The back half of a toy robot's head closes, with the front half, round a neck on which a child turns it 25 degrees each way. With heights from the floor and depths from the seam, which passes through the neck's axis, the front half fixes the outline there: a 38.6 mm dome centred at 52.6 mm, a 27 mm collar down to 45.2 mm, ears at 56.2 mm, side panels 0.4 mm proud of the dome above 52.6 mm and from 10.2 mm out, and on the robot's right a stepped crest from 54 to 65.8 mm, up to 4.3 mm proud. It brings screw bosses of 3.6 mm that end 2 mm ahead of the seam, 10.5 mm either side at 54.5 mm, and 1.5 mm pins reaching 1.8 mm back, 9 mm either side at 66.9 mm; the screws are 1.7 mm by 5 mm with 3.2 mm heads; the neck is 11.6 mm across with a 17.2 mm flange from 46.8 to 48.7 mm, on which a rubber pad 2 mm across and 4 mm long must press, a 3.4 mm window sits in the crown, and the head must stay on under 70 N, in 200,000 robots a year.

Closing two halves round a flange holds the head without a snap, so the rear is a plain half shell in ABS. It is moulded straight off the seam, with a 1.3 mm wall that leaves the inside free for wires.

The collar's floor is bored to 11.8 mm, 0.1 mm clear of the neck on each side, and reaches 2.7 mm under the flange. An upward pull of 70 N is carried there; a backward one falls on the two screws and is to be tested.

Behind the flange a 4.1 mm boss holds the pad. Its pocket grips the heel, leaves the rest room to bulge, and is shallow enough to squeeze the pad by 0.6 mm.

Two tubes cross the seam and slip 0.8 mm over the front's bosses, and two sockets take its pins, so the halves line up before the screws go in. The screw heads sit in 3.8 mm wells, open to the back. Half the window's hole is in the crown. The hole is plain: the window's 5.2 mm flange, inside the dome, stops it from coming out, and glue in the front half stops it from dropping in.

The model, in CadQuery:

```python
"""Helmet rear."""

from math import radians, sqrt, tan
import cadquery as cq

WALL = 1.2
DRAFT = 1
FINE_DRAFT = 0.5  # ribs, bosses and bores
PLAY = 0.1  # on the radius of the joints that a hand turns
SCREW_CLEAR = 1.9
BOSS, WELL, WELL_TUBE = 3.6, 3.8, 5.8
SPIGOT = 0.8  # each boss enters the tube that faces it
PAD_D, PAD_L, PAD_SQUEEZE, PAD_PRESS = 2, 4, 0.6, 0.2
PAD_BOSS, PAD_ROOM, PAD_GAP = 4.1, 2.3, 0.35
HELMET_R, HELMET_Z, HELMET_WALL = 19.3, 52.6, 1.3
CHIN_Z, CHIN_RISE, CHIN_FILLET = 47.6, 6, 1.6
COLLAR_R, COLLAR_Z = 13.5, 45.2
PANEL_X, PANEL_Y, PANEL_PROUD = 10.2, 7, 0.4
EAR_Z, EAR_ROOT = 56.2, 15
LEFT_EAR = (4.9, 21.2), (3.0, 23.5)  # radius and reach of each step
RIGHT_EAR = 4.4, 21.4
CREST = (23.6, 54, 64, 2.2), (22.2, 55, 65.8, 1.7)  # radius, from and to in z, half thickness
WINDOW_D = 3.4
WINDOW_Z = 69.3
WINDOW_H = 3.7
HELMET_SCREWS = [(side * 10.5, 54.5) for side in (-1, 1)]
HELMET_PINS = [(side * 9, 66.9) for side in (-1, 1)]
SEAM_PIN, SEAM_PIN_L = 1.5, 1.8
JOINT_Y = -2  # where the front shells' bosses meet the rear shells' tubes
NECK_R = 5.8
NECK_FLANGE_R, NECK_FLANGE_Z, NECK_TOP = 8.6, 46.8, 48.7
REAR = cq.Plane(origin=(0, 0, 0), xDir=(-1, 0, 0), normal=(0, 1, 0))  # looks toward +y
FAR = 25


def turned(at, *corners):
    """A profile of (radius, y) revolved about the line along y through at, an (x, z)."""
    x, z = at
    return cq.Workplane("XY", origin=(x, 0, z)).polyline(corners).close().revolve(360, (0, 0), (0, 1))


def rod(d, at, start, end):
    """A boss or core pin of diameter d at start, which widens toward end."""
    wide = d / 2 + abs(end - start) * tan(radians(FINE_DRAFT))
    return turned(at, (0, start), (d / 2, start), (wide, end), (0, end))


def ball(r):
    return cq.Workplane("XY", origin=(0, 0, HELMET_Z)).sphere(r)


def room(z, rise):
    """All that is behind the seam and above a floor: at z on the seam, rising toward the rear."""
    top = HELMET_Z + FAR
    return (
        cq.Workplane("YZ")
        .polyline([(0, z), (FAR, z + FAR * tan(radians(rise))), (FAR, top), (0, top)])
        .close()
        .extrude(FAR, both=True)
    )


def screw_well(at):
    """The facing boss's socket, the screw's hole and the well for its head."""
    lean = tan(radians(FINE_DRAFT))
    socket, seat = JOINT_Y - SPIGOT - 0.1, JOINT_Y + WALL
    return turned(
        at,
        (0, socket),
        (BOSS / 2 + 0.1 + SPIGOT * lean, socket),
        (BOSS / 2 + 0.08, JOINT_Y),
        (SCREW_CLEAR / 2, JOINT_Y),
        (SCREW_CLEAR / 2, seat),
        (WELL / 2, seat),
        (WELL / 2 + (FAR - seat) * lean, FAR),
        (0, FAR),
    )


def pad_pocket(at, flange_r):
    """It grips the pad's heel, and leaves the rest room to bulge."""
    floor, grip = flange_r + PAD_L - PAD_SQUEEZE, (PAD_D - PAD_PRESS) / 2
    return turned(
        at,
        (0, flange_r),
        (PAD_ROOM / 2 + 0.05, flange_r),
        (PAD_ROOM / 2, floor - 1.4),
        (grip, floor - 1),
        (grip, floor),
        (0, floor),
    )


def helmet_skin(grow=0):
    """The rear half of the dome and its collar, or of a surface that far outside them."""
    collar = (
        cq.Workplane("XY", origin=(0, 0, COLLAR_Z + 2))
        .cylinder(8, COLLAR_R + grow)
        .intersect(room(COLLAR_Z - grow * WALL / HELMET_WALL, DRAFT))
    )
    return (
        ball(HELMET_R + grow)
        .intersect(room(CHIN_Z - grow, CHIN_RISE))
        .faces("<Z")
        .edges("%CIRCLE")
        .fillet(max(CHIN_FILLET + grow, 0.6))
        .union(collar)
    )


def ear(rims, radius, *corners):
    """A profile of (x, radius) revolved about the ears' axis, with its rims at these x rounded."""
    return (
        cq.Workplane("XY", origin=(0, 0, EAR_Z))
        .polyline(corners)
        .close()
        .revolve(360, (0, 0), (1, 0))
        .edges("%CIRCLE")
        .filter(lambda e: any(abs(e.Center().x - x) < 0.01 for x in rims))
        .fillet(radius)
    )


def ears(grow=0):
    """Two stepped discs on the robot's left and one on its right; their ends are slightly coned."""
    (big, inner), (small, outer), (right, reach) = [(r + grow, x + grow) for r, x in (*LEFT_EAR, RIGHT_EAR)]
    edge = 0.6 if not grow else 0.3
    left_ear = ear(
        (inner - 0.15, outer - 0.2),
        edge,
        (EAR_ROOT, 0),
        (EAR_ROOT, big),
        (inner - 0.15, big),
        (inner, small),
        (outer - 0.2, small),
        (outer, 0.5),
        (outer, 0),
    )
    right_ear = ear(
        (0.3 - reach,),
        edge + 0.3,
        (-EAR_ROOT, 0),
        (-EAR_ROOT, right),
        (0.3 - reach, right),
        (-reach, 0.5),
        (-reach, 0),
    )
    return left_ear.union(right_ear).intersect(room(COLLAR_Z, 0))


def crest(radius, low, high, thick):
    """A fin on the robot's right, with its two outer corners rounded."""
    start, middle, end = [(sqrt(radius**2 - (z - HELMET_Z) ** 2), z) for z in (low, (low + high) / 2, high)]
    profile = (
        cq.Sketch()
        .segment((PANEL_X, high), (PANEL_X, low))
        .segment((PANEL_X, low), start)
        .arc(start, middle, end)
        .segment(end, (PANEL_X, high))
        .assemble()
        .vertices("not <X")
        .fillet(0.7)
    )
    return cq.Workplane(REAR).placeSketch(profile).extrude(thick, taper=4)


def helmet_half():
    """The shell with its panels, crest and ears, hollowed."""
    panels = (
        cq.Workplane(REAR)
        .pushPoints([(side * (PANEL_X + FAR) / 2, HELMET_Z + FAR / 2) for side in (-1, 1)])
        .rect(FAR - PANEL_X, FAR)
        .extrude(PANEL_Y, taper=DRAFT)
        .intersect(ball(HELMET_R + PANEL_PROUD))
    )
    half = helmet_skin().union(panels)
    for fin in CREST:
        half = half.union(crest(*fin))
    neck = cq.Workplane("XY", origin=(0, 0, COLLAR_Z - 1)).circle(NECK_R + PLAY).extrude(CHIN_Z - COLLAR_Z + 1)
    window = cq.Workplane("XY", origin=(0, 0, WINDOW_Z)).circle((WINDOW_D + 0.1) / 2).extrude(WINDOW_H)
    return (
        half.union(ears())
        .cut(helmet_skin(-HELMET_WALL))
        .cut(ears(-WALL))
        .cut(neck)
        .cut(window)
    )


NECK_PAD = 0, (NECK_FLANGE_Z + NECK_TOP) / 2

inside = cq.Workplane("XY")
for at in HELMET_SCREWS:
    inside = inside.add(rod(WELL_TUBE, at, JOINT_Y - SPIGOT, FAR))
for at in HELMET_PINS:
    inside = inside.add(rod(BOSS - 0.2, at, 0, FAR))
inside = inside.combine().intersect(ball(HELMET_R - HELMET_WALL + 0.3))

rear = (
    helmet_half()
    .union(rod(PAD_BOSS, NECK_PAD, NECK_FLANGE_R + PAD_GAP, COLLAR_R - 0.7))
    .cut(pad_pocket(NECK_PAD, NECK_FLANGE_R))
    .union(inside)
)
for at in HELMET_SCREWS:
    rear = rear.cut(screw_well(at))
for at in HELMET_PINS:
    rear = rear.cut(rod(SEAM_PIN + 0.15, at, SEAM_PIN_L + 0.4, -0.5))

result = rear
```
